- Job: passes the drive of a toy robot's gearbox to two crankshafts at once, slowing it 3:1 at its input and 3:1 again at its output.
- Turns on a fixed 2 mm steel pin. Positions along the pin count from the outer face of the crank wheels.
- Output: two crank wheels, 30 teeth, module 0.5, profile shift -0.25, from 0 to 5 mm. Their axes lie 10 mm away, 27° below level on either side.
- Input: a pinion of 10 teeth, module 0.5, shift +0.25, from 5.4 to 7.8 mm, 10 mm straight above.
- The crankshafts, 3.5 mm across corners, run on past the crank wheels.
- The case seats stand at -0.2 and 7.5 mm.
- Load: 30 N mm at most, either way, at about 240 rpm; a forced leg also sets the crank wheels against each other, 280 against 200 N mm. Greased, indoors.
- 100,000 a year.

Two 3:1 steps on 10 mm centres fix the teeth: a 30-tooth wheel for the input and a 10-tooth pinion for both crank wheels. I mould them as one acetal piece, so no joint has to carry the torque. Acetal runs well on a greased steel pin.

The pinion is 5.6 mm long and covers the full 5 mm of the crank wheels. The wheel beside it is 1.9 mm thick and starts 0.5 mm clear of them. Its tip radius of 7.85 mm passes the crankshafts by 0.4 mm.

When a leg is forced, one crank wheel puts 280 / 7.5 = 37 N on the pinion's teeth. Sharp roots, only 0.72 mm thick, have a form factor of 0.20. Over 5 mm that is 37 / (5 x 0.5 x 0.20) = 74 MPa, and acetal yields at about 65. So the pinion's roots have fillets of 0.15 mm. These end 2.13 mm from the axis, and the crank wheels' tips come no nearer to it than 2.15 mm. The form factor is then 0.24, and the stress 37 / (5 x 0.5 x 0.24) = 62 MPa. This is just under acetal's yield and must be tested. A shift of +0.25 thickens the pinion's roots, and the wheel has -0.25 to keep the centres.

The bore is 2.15 mm, with a lead-in at the pinion's end. Teeth and bore are all cut in one half of the mould, so they run true to each other.

CAD program (build123d, mm):

```python
"""Output gear. z = 0 is the wheel's face on the pinion's side, which stands at 5.5 mm along the pin; z runs the way the positions count."""

import math
from build123d import *

PLAY = 0.15  # on the bore's diameter, to run on the pin
GAP = 0.1  # a small allowance on lengths
LEAD = 0.3  # lead-in chamfers
PIN_D = 2
MODULE, PINION_TEETH, WHEEL_TEETH, SHIFT, ADDENDUM, BACKLASH = 0.5, 10, 30, 0.25, 0.95, 0.05
ROOT_R = 0.15  # fillets at the pinion's roots, for strength; they end below the reach of the crank wheels' tips
WHEEL_T = 1.9
LAYER_GAP = 0.5
CRANK_WHEEL_T = 5
CLUTCH_T = 0.9
CLUTCH_ROOM = 0.8
LAYERS = [CRANK_WHEEL_T + LAYER_GAP, WHEEL_T + LAYER_GAP + CLUTCH_T - GAP, WHEEL_T + CLUTCH_ROOM]  # from the face of one wheel to that of the next
PINION_T = [layer + GAP for layer in LAYERS]
Z = Vector(0, 0, 1)
FOOT = (Align.CENTER, Align.CENTER, Align.MIN)
CUT = Mode.SUBTRACT


def cos(degrees):
    return math.cos(math.radians(degrees))


def tan(degrees):
    return math.tan(math.radians(degrees))


def boss(at, way, d, length, mode=Mode.ADD, draft=0):
    """A round boss, peg or hole, d across at its start, that narrows along its way by draft (or widens, if that is negative)."""
    with Locations(Plane(origin=at, z_dir=way)):
        if draft:
            Cone(d / 2, d / 2 - length * tan(draft), length, align=FOOT, mode=mode)
        else:
            Cylinder(d / 2, length, align=FOOT, mode=mode)


def lead_in(at, way, d, mode=CUT):
    """The chamfer at the mouth of a bore."""
    boss(at, way, d + 2 * LEAD, LEAD + GAP, mode, 45)


def pad(plane, sketch, length, mode=Mode.ADD, draft=0):
    """A sketch on a plane, extruded along the plane's normal (against it, if length is negative)."""
    for face in (plane * sketch).faces():
        way = plane.z_dir * math.copysign(1, length)
        extrude(face if face.normal_at().dot(way) > 0 else -face, abs(length), taper=draft, mode=mode)


def teeth(count, shift, root_r=0):
    """An involute gear of 20 degrees, with a tooth on +x; root_r is the radius of the fillets at its roots, if it has any."""
    pitch = MODULE * count / 2
    base, tip, root = pitch * cos(20), pitch + MODULE * (ADDENDUM + shift), pitch - MODULE * (1.25 - shift)
    thick = MODULE * (math.pi / 2 + 2 * shift * tan(20)) - BACKLASH

    def point(radius, tooth, side):
        roll = math.acos(base / max(radius, base))
        turn = 2 * math.pi * tooth / count + side * (thick / (2 * pitch) + tan(20) - math.radians(20) - math.tan(roll) + roll)
        return radius * math.cos(turn), radius * math.sin(turn)

    with BuildSketch() as gear:
        with BuildLine():
            for k in range(count):
                for side in (-1, 1):
                    Line(point(root, k, side), point(base, k, side))
                    ThreePointArc(*[point(r, k, side) for r in (base, (base + tip) / 2, tip)])
                Line(point(tip, k, -1), point(tip, k, 1))
                Line(point(root, k, 1), point(root, k + 1, -1))
        make_face()
        if root_r:
            fillet([v for v in gear.vertices() if abs(math.hypot(v.X, v.Y) - root) < 0.01], root_r)
    return gear.sketch


k = 0

with BuildPart() as gear:
    pad(Plane.XY, teeth(WHEEL_TEETH, -SHIFT), WHEEL_T)
    pad(Plane.XY, teeth(PINION_TEETH, SHIFT, ROOT_R), -PINION_T[k])
    boss((0, 0, -PINION_T[k]), Z, PIN_D + PLAY, PINION_T[k] + WHEEL_T, CUT)
    lead_in((0, 0, -PINION_T[k]), Z, PIN_D + PLAY)

result = gear.part
```
